This chassis of a hot-swap tray holds a 101.6 mm wide drive, or an adapter, between its sides and slides without rattle between bay walls 107 mm apart. Measured from the drive's front end, the centreline and the tray's lower face (z), 6-32 screws enter both sides 16.9, 76.9 and 118.5 back at z 19.65, and M3 drive screws the far side 56.4 and 133 back at z 23. Their thin 120° countersunk heads are 5.4 and 4.7 across. Bay guides hold the sides between z 4.5 and 26. A moulded front, 26 high, takes screws at z 21.2, 35 to the near side and 11.3 to the far side, and an M3 screw in the near side 8.9 ahead at z 7.3. Eleven earth fingers, 4 wide at 8.1 pitch, pass through the upper face. A light pipe of two 1.5 thick bars, at z 7 to 9.2 and 12.9 to 15.1, runs outside the far side, with 1 thick webs between the bars for clips to hold; a latch heel swings out of the near side at z 16.5 to 22.9, 7 to 20 ahead. Connector load is 60 N lengthwise, airflow 0.5 l/s; 100,000 a year.

Drive and bay leave 2.7 mm a side, shared with the light pipe, so the sides are 0.6 sheet. One progressive-die stamping in stainless 301, listed as the nearest grade, 304, gives both rails, a vented wall and two front plates.

The rails stand 101.9 apart inside. Their out-turned edges measure 106.6 across and run in the guides. Two tongues a side, cut free by horseshoe slots, stand about 0.25 outside the edges and press on the bay. Pushed back level with the edges, they see about 480 MPa, so the strip is half-hard.

Each rail joins the lower plate over only 9 mm. A 3 mm tenon of the front wall in a slot of the rail keeps its rear end from tipping up or down. The tenon doesn't stop the rail from leaning outward; the moulded front and the drive's screws do. Countersinks of 5.5 and 4.8 keep the screw heads out of the bay's way.

The upper plate has eleven windows, 4.4 wide. The near rail is notched for the heel and has a tapped collar for the M3 screw, as 0.6 sheet alone holds barely one thread. Four lanced clips on the far rail hold the light pipe. Half-hard strip needs an inside radius of about its own thickness and cracks at a sharp 0.05, so their 45° bends have 0.6, like the other bends. Such a bend starts 0.4 behind its corner, and the slits beside the clips run back as far.

CAD program (FreeCAD, mm):

```python
"""Frame."""

import FreeCAD as App
import Part
from FreeCAD import Vector
from math import cos, radians, sin, sqrt, tan

LENGTH = 147
HEIGHT = 26
DRIVE_W = 101.6
BIG_X, BIG_Z = [LENGTH - 28.5 - d for d in (101.6, 41.6, 0)], HEIGHT - 6.35
SMALL_X, SMALL_Z = [LENGTH - 90.6, LENGTH - 14], HEIGHT - 3
CONE = 120
M3 = 3
BIG_HOLE, BIG_SINK, SMALL_HOLE, SMALL_SINK = 4, 5.5, 3.3, 4.8  # coined, with no ring on the inner face
T, R = 0.6, 0.6  # sheet, inside bend radius
RAIL_IN = DRIVE_W / 2 + 0.15
WALL_X, PLATE_TIP, PLATE_CORNER, PLATE_R = -2.2, -25.3, -21.5, 2
PLATE_HALF, PLATE_BACK = RAIL_IN - R, WALL_X - R - T
FINGERS, FINGER_PITCH, WINDOW_W, WINDOW_X, WINDOW_R = 11, 8.1, 4.4, (-19.4, -5.6), 0.5
FINGER_Y = [(i - (FINGERS - 1) / 2) * FINGER_PITCH for i in range(FINGERS)]
SLOT_W, TOP_SLOT_Z, TOP_SLOT_R, UPPER_Z = 4.4, 23.2, 1.4, 18.9
UPPER_SPANS = [(-45, -38), (-32, -12), (-6, 8.3), (14.3, 28), (34, 45)]
LOWER_L, LOWER_PITCH, LOWER_Z = 21, 23, (12.8, 6)
LOWER_SPANS = [(i * LOWER_PITCH - LOWER_L / 2, i * LOWER_PITCH + LOWER_L / 2) for i in (-1.5, -0.5, 0.5, 1.5)]
WALL_SLOTS = [(*s, UPPER_Z) for s in UPPER_SPANS] + [(*s, z) for s in LOWER_SPANS for z in LOWER_Z]
BOSS_Y, SPARE_Y, BOSS_Z, WALL_HOLE = (-35, 11.3), (-9, 31), 21.2, 3.2
TENON_Z, TENON_W, TENON_PLAY = {-1: 11.5, 1: 20}, 3, 0.15  # each end of the wall has a tenon in a slot of the rail
RAIL_OUT, EDGE_OUT, RAIL_LOW = RAIL_IN + T, 53.3, 4.8
WEB_LOW, WEB_TOP = RAIL_LOW + R + T, HEIGHT - R - T
ROOT_X, FAR_NOSE, EDGE_START, EDGE_END = -12.4, -17.8, 0.8, 143.5
HEEL_NOTCH = (-6.6, 14.6, 23.4)  # rear, bottom, top
PIPE_NOTCH = 16
LAND, SLIT = 5.2, 0.8  # the far edge stays flat above the small drive's screws; relief slits
EAR_SCREW, EAR_COLLAR = (-8.9, 7.3), 0.8  # the collar is as high as its hole's metal gives
RIB_H, UPPER_RIB, LOWER_RIB, REAR_PAD = 0.3, (18.9, 21.1, 1), (8.9, 11.1, 1), (125.8, 140.9)
RIBS = {  # x from, x to, z from, z to, corner radius
    -1: [(-1.4, 11.4, 15.3, 22.8, 1.5), (*REAR_PAD, 9, 23.2, 1.5), (-0.5, 18.3, *LOWER_RIB), (43.7, 83.4, *LOWER_RIB),
         (23.6, 70.5, *UPPER_RIB), (82.8, 112.7, *UPPER_RIB)],
    1: [(42, 53.2, *UPPER_RIB), (59.1, 70.5, *UPPER_RIB), (*REAR_PAD, 16.1, 19.6, 1.5)]}
TONGUE_X, TONGUE_Z = (28.1, 97), {-1: 11.7, 1: 18.7}
HORSESHOE_R, HORSESHOE_W, HORSESHOE_L, HORSESHOE_LEAN = 3.7, 1.7, 10, 6
TONGUE_ROOT, TONGUE_CREASE, TONGUE_RISE = 9.3, 1.2, 14.5  # two bends behind the tip's centre, and the slope each side of the crest
CLIPS = [(15, 3), (70.3, 3), (127.2, 2), (139.2, 2)]  # clips for the light pipe: x, width
CLIP_L, CLIP_Z, CLIP_H = 6.5, 9.3, 1.6  # inside the turned edges
CLIP_BACK, CLIP_GAP = 0.4, 0.05  # the slits beside a clip run behind its root, where the bend starts; their width
CLIP_TIP = CLIP_L / 2 - CLIP_H * (sqrt(2) - 1)


def profile(steps):
    """A face with a closed border of steps: [end] for a line, [middle, end] for an arc."""
    steps = [[Vector(*p) for p in step] for step in steps]
    edges = []
    for before, step in zip(steps[-1:] + steps, steps):
        curve = Part.LineSegment if len(step) == 1 else Part.Arc
        edges.append(curve(before[-1], *step).toShape())
    return Part.Face(Part.Wire(edges))


def outline(corners):
    """A face through corners (u, v) or (u, v, radius)."""
    points = [Vector(*c[:2]) for c in corners]
    steps = []
    for i, corner in enumerate(corners):
        p = points[i]
        if len(corner) == 2:
            steps.append([p])
            continue
        radius = corner[2]
        a = (points[i - 1] - p).normalize()
        b = (points[(i + 1) % len(points)] - p).normalize()
        half = a.getAngle(b) / 2
        reach = radius / tan(half)
        middle = p + (a + b).normalize() * (radius / sin(half) - radius)
        steps += [[p + a * reach], [middle, p + b * reach]]
    return profile(steps)


def span(u0, u1, v0, v1, radius=None):
    """The corners of a rectangle."""
    return [(u, v, radius) if radius else (u, v) for u, v in ((u0, v0), (u1, v0), (u1, v1), (u0, v1))]


def across(face, y0, y1, x=0, z=0):
    """Extrudes a face drawn in x and z from y0 to y1."""
    return face.rotated(Vector(), Vector(1, 0, 0), 90).translated(Vector(x, y0, z)).extrude(Vector(0, y1 - y0, 0))


def along(face, x0, x1):
    """Extrudes a face drawn in y and z from x0 to x1."""
    return face.rotated(Vector(), Vector(1, 1, 1), 120).translated(Vector(x0, 0, 0)).extrude(Vector(x1 - x0, 0, 0))


def upright(face, z0, z1):
    """Extrudes a face drawn in x and y from z0 to z1."""
    return face.translated(Vector(0, 0, z0)).extrude(Vector(0, 0, z1 - z0))


def bent(points, thickness, radius):
    """The section of a sheet whose middle line runs through points."""
    points = [Vector(*p) for p in points]
    runs = [(b - a).normalize() for a, b in zip(points, points[1:])]
    left, right = [], []
    for p, before, after in zip(points, runs[:1] + runs, runs + runs[-1:]):
        mitre = Vector(0, 0, 1).cross(before + after) * (thickness / 2 / (1 + before.dot(after)))
        a, b = p + mitre, p - mitre
        if before is after:  # an end of the sheet
            left.append((a.x, a.y))
            right.append((b.x, b.y))
        else:
            turns_left = before.cross(after).z > 0
            left.append((a.x, a.y, radius if turns_left else radius + thickness))
            right.append((b.x, b.y, radius + thickness if turns_left else radius))
    return outline(left + right[::-1])


def emboss(body, side, corners):
    """Presses a form with 45 degree walls out of a rail's outer face."""
    form = across(outline(corners), side * RAIL_IN, side * (RAIL_OUT + RIB_H))
    crown = max(form.Faces, key=lambda f: side * f.CenterOfMass.y)
    form = form.makeChamfer(RIB_H, crown.Edges)
    return body.fuse(form).cut(form.translated(Vector(0, -side * T, 0)))


def countersink(body, side, x, z, hole, sink):
    """Drills a countersunk hole in a rail from its outer face."""
    point, inward = Vector(x, side * RAIL_OUT, z), Vector(0, -side, 0)
    body = body.cut(Part.makeCylinder(hole / 2, T, point, inward))
    return body.cut(Part.makeCone(sink / 2, 0, sink / 2 / tan(radians(CONE / 2)), point, inward))


def plate_plan():
    """The frame's top and bottom plates, with their bowed front edge."""
    plan = upright(
        profile([
            [(PLATE_CORNER, -PLATE_HALF)],
            [(PLATE_TIP, 0), (PLATE_CORNER, PLATE_HALF)],
            [(0, PLATE_HALF)],
            [(0, -PLATE_HALF)],
        ]),
        0,
        HEIGHT,
    )
    corners = [e for e in plan.Edges if e.BoundBox.ZLength > HEIGHT / 2 and e.CenterOfMass.x < PLATE_CORNER / 2]
    return plan.makeFillet(PLATE_R, corners)


def rail_web(side):
    """The corners of a rail's flat web, in x and z."""
    rear = [(ROOT_X, R + T), (PLATE_BACK, R + T), (0, WEB_LOW, 0.5), (LENGTH, WEB_LOW), (LENGTH, WEB_TOP, 3)]
    if side < 0:
        x, low, top = HEEL_NOTCH
        return rear + [(ROOT_X, WEB_TOP), (ROOT_X, top), (x, top, 0.5), (x, low, 0.5), (ROOT_X, low, 1)]
    half = [(LAND / 2 + SLIT, WEB_TOP), (LAND / 2 + SLIT, WEB_TOP - T / 2), (LAND / 2, WEB_TOP - T / 2), (LAND / 2, HEIGHT, 0.4)]
    lands = [(x + way * c[0], *c[1:]) for x in reversed(SMALL_X) for way in (1, -1) for c in half[::way]]
    return rear + lands + [(FAR_NOSE, WEB_TOP), (FAR_NOSE, PIPE_NOTCH, 1), (ROOT_X, PIPE_NOTCH, 0.5)]


def rail_edges(side):
    """A rail's out-turned edges: x from, x to, and 1 at the top or -1 at the bottom."""
    ends = [ROOT_X] if side < 0 else [FAR_NOSE] + [x + way * (LAND / 2 + SLIT) for x in SMALL_X for way in (-1, 1)]
    return [(EDGE_START, LENGTH, -1)] + [(a, b, 1) for a, b in zip(ends[::2], ends[1::2] + [EDGE_END])]


def tenon_slot(side):
    """The corners of the tenon's slot in the rail, in x and z; it is longer, as the rail swings up over the tenon."""
    half = TENON_W / 2 + 2 * TENON_PLAY
    return span(WALL_X - T - TENON_PLAY / 2, WALL_X + TENON_PLAY / 2, TENON_Z[side] - half, TENON_Z[side] + half, 0.3)


def arm(radius, along, way=1):
    """A point along an arm of the horseshoe, at that radius from the tip's centre where the arm starts."""
    lean = radians(HORSESHOE_LEAN)
    return radius * sin(lean) + along * cos(lean), way * (radius * cos(lean) - along * sin(lean))


def horseshoe():
    """The slot round a tongue, about the centre of the tongue's tip."""
    outer, inner = HORSESHOE_R + HORSESHOE_W / 2, HORSESHOE_R - HORSESHOE_W / 2
    end = HORSESHOE_L + HORSESHOE_W / 2
    return profile([
        [arm(outer, 0)],
        [(-outer, 0), arm(outer, 0, -1)],
        [arm(outer, HORSESHOE_L, -1)],
        [arm(HORSESHOE_R, end, -1), arm(inner, HORSESHOE_L, -1)],
        [arm(inner, 0, -1)],
        [(-inner, 0), arm(inner, 0)],
        [arm(inner, HORSESHOE_L)],
        [arm(HORSESHOE_R, end), arm(outer, HORSESHOE_L)],
    ])


wall, low, top = WALL_X - T / 2, T / 2, HEIGHT - T / 2  # middle lines of the sheet
rise, run, nose = radians(TONGUE_RISE), TONGUE_ROOT - TONGUE_CREASE, TONGUE_CREASE + HORSESHOE_R
crest = (TONGUE_ROOT - run * cos(rise), run * sin(rise))
tongue_line = [(HORSESHOE_L, 0), (TONGUE_ROOT, 0), crest, (crest[0] - nose * cos(rise), crest[1] - nose * sin(rise))]

# the tongue's plan when flat, and when bent, which draws its tip back
tip_r, lean = HORSESHOE_R - HORSESHOE_W / 2, radians(HORSESHOE_LEAN)
tongue_end = (TONGUE_ROOT + 0.3 - tip_r * sin(lean)) / cos(lean)
tongue = profile([
    [arm(tip_r, tongue_end)],
    [arm(tip_r, 0)],
    [(-tip_r, 0), arm(tip_r, 0, -1)],
    [arm(tip_r, tongue_end, -1)],
])
drawn = (run + nose) * (1 - cos(rise))
tip_half = sqrt(tip_r**2 - drawn**2)
bent_tongue = profile([
    [arm(tip_r, tongue_end)],
    [arm(tip_r, 0)],
    [(tip_r * sin(lean / 2), tip_r * cos(lean / 2)), (0, tip_r)],
    [(0, tip_half)],
    [(drawn - tip_r, 0), (0, -tip_half)],
    [(0, -tip_r)],
    [(tip_r * sin(lean / 2), -tip_r * cos(lean / 2)), arm(tip_r, 0, -1)],
    [arm(tip_r, tongue_end, -1)],
])

# bottom plate, vented front wall, and top plate with the fingers' windows
sheet = bent([(PLATE_TIP - 1, low), (wall, low), (wall, top), (PLATE_TIP - 1, top)], T, R)
frame = across(sheet, -PLATE_HALF, PLATE_HALF).common(plate_plan())
for y in FINGER_Y:
    window = outline(span(*WINDOW_X, y - WINDOW_W / 2, y + WINDOW_W / 2, WINDOW_R))
    frame = frame.cut(upright(window, HEIGHT - T, HEIGHT))
for y0, y1, z in WALL_SLOTS:
    r = SLOT_W / 2
    slot = profile([
        [(y0 + r, z - r)],
        [(y1 - r, z - r)],
        [(y1, z), (y1 - r, z + r)],
        [(y0 + r, z + r)],
        [(y0, z), (y0 + r, z - r)],
    ][1:])
    frame = frame.cut(along(slot, PLATE_BACK, WALL_X))
for s in UPPER_SPANS:
    top_slot = outline(span(*s, TOP_SLOT_Z, HEIGHT + TOP_SLOT_R, TOP_SLOT_R))
    frame = frame.cut(along(top_slot, PLATE_BACK, WALL_X))
for y in BOSS_Y + SPARE_Y:
    frame = frame.cut(Part.makeCylinder(WALL_HOLE / 2, R + T, Vector(PLATE_BACK, y, BOSS_Z), Vector(1, 0, 0)))

for side in (-1, 1):
    # rail: web, the bend at its root, and its edges
    mid = side * (RAIL_IN + T / 2)
    rail = across(outline(rail_web(side)), mid - T / 2, mid + T / 2)
    rail = rail.cut(across(outline(tenon_slot(side)), mid - T, mid + T))
    for x in TONGUE_X:
        rail = rail.cut(across(horseshoe(), mid - T, mid + T, x, TONGUE_Z[side]))
        rail = rail.cut(across(tongue, mid - T, mid + T, x, TONGUE_Z[side]))
    frame = frame.fuse(rail)
    tenon_y = PLATE_HALF if side > 0 else -RAIL_OUT
    tenon = Part.makeBox(
        T, RAIL_OUT - PLATE_HALF, TENON_W, Vector(WALL_X - T, tenon_y, TENON_Z[side] - TENON_W / 2)
    )
    frame = frame.fuse(tenon)
    root = bent([(side * (PLATE_HALF - 1), low), (mid, low), (mid, R + T + 0.01)], T, R)
    frame = frame.fuse(along(root, ROOT_X, PLATE_BACK))
    for x0, x1, way in rail_edges(side):
        z = top if way > 0 else RAIL_LOW + T / 2
        edge = bent([(mid, z - way * (R + T / 2 + 0.01)), (mid, z), (side * EDGE_OUT, z)], T, R)
        frame = frame.fuse(along(edge, x0, x1))

    # spring tongues: their crests stand 0.25 outside the turned edges, which keep the bay from pressing them further
    for x in TONGUE_X:
        section = bent([(x + u, mid + side * v) for u, v in tongue_line], T, R)
        spring = across(bent_tongue, mid - 3, mid + 3, x, TONGUE_Z[side]).common(upright(section, 0, HEIGHT))
        frame = frame.fuse(spring)
    frame = frame.removeSplitter()

    # ribs, pads and countersunk drive holes
    for rib in RIBS[side]:
        frame = emboss(frame, side, span(*rib))
    for x in BIG_X:
        frame = countersink(frame, side, x, BIG_Z, BIG_HOLE, BIG_SINK)

# far rail: holes for the small drive, and lanced clips for the light pipe
for x in SMALL_X:
    frame = countersink(frame, 1, x, SMALL_Z, SMALL_HOLE, SMALL_SINK)
for x, width in CLIPS:
    root = x + CLIP_L / 2
    window = Part.makeBox(
        CLIP_L + CLIP_BACK, 2 * T, width + 2 * CLIP_GAP, Vector(x - CLIP_L / 2, mid - T, CLIP_Z - CLIP_GAP)
    )
    frame = frame.cut(window)
    line = [(root + 1, mid), (root, mid), (root - CLIP_H, mid + CLIP_H), (x - CLIP_TIP, mid + CLIP_H)]
    frame = frame.fuse(upright(bent(line, T, R), CLIP_Z, CLIP_Z + width))

# near rail: tapped collar for the bezel's side screw
ear = Vector(EAR_SCREW[0], -RAIL_OUT, EAR_SCREW[1])
frame = frame.fuse(Part.makeCylinder((M3 + T) / 2, T + EAR_COLLAR, ear, Vector(0, 1, 0)))
frame = frame.cut(Part.makeCylinder(M3 / 2, T + EAR_COLLAR, ear, Vector(0, 1, 0)))

result = frame.removeSplitter()
Part.show(result)
```
